- Holds the magnets of a drone's outrunner motor and closes their magnetic circuit. It turns with them at up to 8,600 rpm.
- Datum: underside of the bell cap's flange, on the axis; depths count downward.
- Bell cap: flange 28 mm across, spigot 25.96 mm across and 5.7 mm deep, its last 1.2 mm notched for the magnets.
- Fourteen magnets of 0.8 g, alternating in polarity, each 20° wide, outer faces on a 25.96 mm circle, from 4.5 to 18.5 mm deep. Field at their faces about 1 T.
- The motor's fixed foot, 27 mm across, begins 21.5 mm down.
- Cooling air passes outside the ring, through a 36 mm hole in the housing.
- Damp air, light rain.
- 3,600 a year.

The ring has to conduct magnetic flux, so it is steel. S235 tube is turned and bored in one chucking, so that bore and outside run true, and then nickel plated against rust.

The 26 mm bore leaves 0.02 mm a side for adhesive on spigot and magnets. The outside is 28 mm, flush with the cap's flange, which keeps 4 mm free for air. A length of 20 mm covers the magnets with 1.5 mm to spare and stays 1.5 mm above the fixed foot.

Centrifugal force presses each magnet outward with about 8 N. Fourteen of them, with the ring's own mass, put about 2 MPa of hoop stress in the 1 mm wall.

Magnetically the wall is thin. Half a magnet's width, 2.1 mm at 1 T, has to pass through 1 mm, about 2 T, so the steel runs close to saturation. That is the trade for low mass and open air, and the torque constant must be measured. A 0.3 mm chamfer leads the ring onto the spigot.

The part in build123d (millimetres):

```python
"""Flux ring, drawn upward from its lower end: the underside of the cap's flange is at z = 20.

The levels named below count up from the motor's seat, 5.5 mm under the ring.
"""

from build123d import *

EDGE = 0.3
STATOR_Z = 7
STATOR_L = 14
STATOR_TOP = STATOR_Z + STATOR_L
BELL_D, RING_BORE, RING_Z = 28, 26, 5.5
CAP_GAP = 2.5
CAP_SPIGOT = 2
CAP_Z = STATOR_TOP + CAP_GAP
RING_TOP = CAP_Z + CAP_SPIGOT


def turned(*profile):
    """Revolves the closed outline (radius, z) about Z."""
    revolve(Face(Wire.make_polygon([(r, 0, z) for r, z in profile])), Axis.Z)


r, bore, length = BELL_D / 2, RING_BORE / 2, RING_TOP - RING_Z
with BuildPart() as ring:
    turned((bore, 0), (r, 0), (r, length), (bore + EDGE, length), (bore, length - EDGE))

result = ring.part
```
